Please draw the bottom end of a single-acting lift cylinder; we fit two per truck and build 200 trucks a year.

Zero is the top face of the foot plate on which the cylinder stands.
- The plate is 20 mm thick with a 20 mm hole on the cylinder's axis. A set screw from the side can reach that hole.
- The barrel is a tube of 45 mm outside and 35 mm honed bore. It starts at 92 mm and is joined to your part for good.
- The piston comes to rest at 100 mm, flat on your part.
- A burst valve, thread M14 x 1.5 and 12 mm long, enters from the rear at 36 mm. Its sealing collar is 18 mm across.

Oil pressure is 17 MPa at most and the thrust 16.4 kN. With the forks down, the empty mast still presses 2.9 kN on each piston, and the oil must be able to lift it from there.

Thrust, oil and a weld all meet here, so I turn the piece from solid S355, which welds well to the tube.

The body is 45 mm like the barrel. On top, a spigot of 34.8 mm and 8 mm height centres the tube, and a 2 mm chamfer makes room for the weld. Below, a 19.6 mm pin stands 18 mm deep in the foot plate, where the set screw keeps it.

The port needs a flat for its seal, so one is milled 20 mm from the axis and 26 mm high. An 8 mm hole from the top meets it.

A piston resting on that hole alone would feel 17 MPa on 50 mm², or 0.85 kN, and stay down under 2.9 kN. A pool of 30 mm, 1 mm deep, spreads the oil over 707 mm². Now 4.2 MPa are enough, and a ring still remains for the piston to rest on.

The part in FreeCAD (millimetres):

```python
"""Cylinder base."""

import math
import FreeCAD as App
import Part
from FreeCAD import Vector

BARREL_D = 45
BORE_D = 35
FOOT_T = 20
RAM_BASE_H = 100
PORT_Z = 36
RAM_SPIGOT = 19.6


def tan(degrees):
    return math.tan(math.radians(degrees))


def chamfered(profile):
    """A turned profile of corners (r, z), or (r, z, chamfer), with its chamfers written out."""
    points = []
    for k, p in enumerate(profile):
        for q in (profile[k - 1], profile[(k + 1) % len(profile)]) if len(p) == 3 else ():
            step = p[2] / math.dist(p[:2], q[:2])
            points.append((p[0] + (q[0] - p[0]) * step, p[1] + (q[1] - p[1]) * step))
        points += [p] * (len(p) == 2)
    return points


def section(profile):
    """Half of a turned piece's section, to revolve about z."""
    points = [Vector(r, 0, z) for r, z in chamfered(profile)]
    return Part.Face(Part.makePolygon(points + points[:1]))


def blind_hole(place, d, depth, pitch=0):
    """A drilled hole with its point; with a pitch, tapped that deep and drilled three pitches further."""
    core, floor = round(d - pitch, 1) / 2 if pitch else d / 2, -depth - 3 * pitch
    steps = [(d / 2, -depth), (core, -depth)] if pitch else []
    profile = [(0, 0), (d / 2, 0), *steps, (core, floor), (0, floor - core / tan(59))]
    drill = section(profile).revolve(Vector(0, 0, 0), Vector(0, 0, 1), 360)
    return drill.transformed(place.toMatrix())


WELD_SPIGOT = 8
PORT_THREAD = 14
PORT_FLAT = (20, 26)
FINE_PITCH = 1.5
OIL_WAY = 8
OIL_POOL = (30, 1)  # diameter, depth: it lets the oil under a piston that has bottomed
CYLINDER_BASE = [(0, 2 - FOOT_T), (RAM_SPIGOT / 2, 2 - FOOT_T, 1), (RAM_SPIGOT / 2, 0), (BARREL_D / 2, 0, 1), (BARREL_D / 2, RAM_BASE_H - WELD_SPIGOT, 2), (BORE_D / 2 - 0.1, RAM_BASE_H - WELD_SPIGOT), (BORE_D / 2 - 0.1, RAM_BASE_H, 1), (0, RAM_BASE_H)]


def make_cylinder_base():
    part = section(CYLINDER_BASE).revolve(Vector(0, 0, 0), Vector(0, 0, 1), 360)
    part = part.cut(Part.makeCylinder(OIL_POOL[0] / 2, OIL_POOL[1], Vector(0, 0, RAM_BASE_H - OIL_POOL[1])))
    top = App.Placement(Vector(0, 0, RAM_BASE_H), App.Rotation())
    part = part.cut(blind_hole(top, OIL_WAY, RAM_BASE_H - PORT_Z + 2))
    corner = Vector(-PORT_FLAT[0] - BARREL_D, -BARREL_D, PORT_Z - PORT_FLAT[1] / 2)
    part = part.cut(Part.makeBox(BARREL_D, 2 * BARREL_D, PORT_FLAT[1], corner))
    facing = App.Rotation(Vector(0, -1, 0), Vector(0, 0, 1), Vector(-1, 0, 0), "ZXY")
    port = App.Placement(Vector(-PORT_FLAT[0], 0, PORT_Z), facing)
    return part.cut(blind_hole(port, PORT_THREAD, 15, FINE_PITCH))  # ISO 9974 M14 x 1.5


result = make_cylinder_base()
Part.show(result)
```
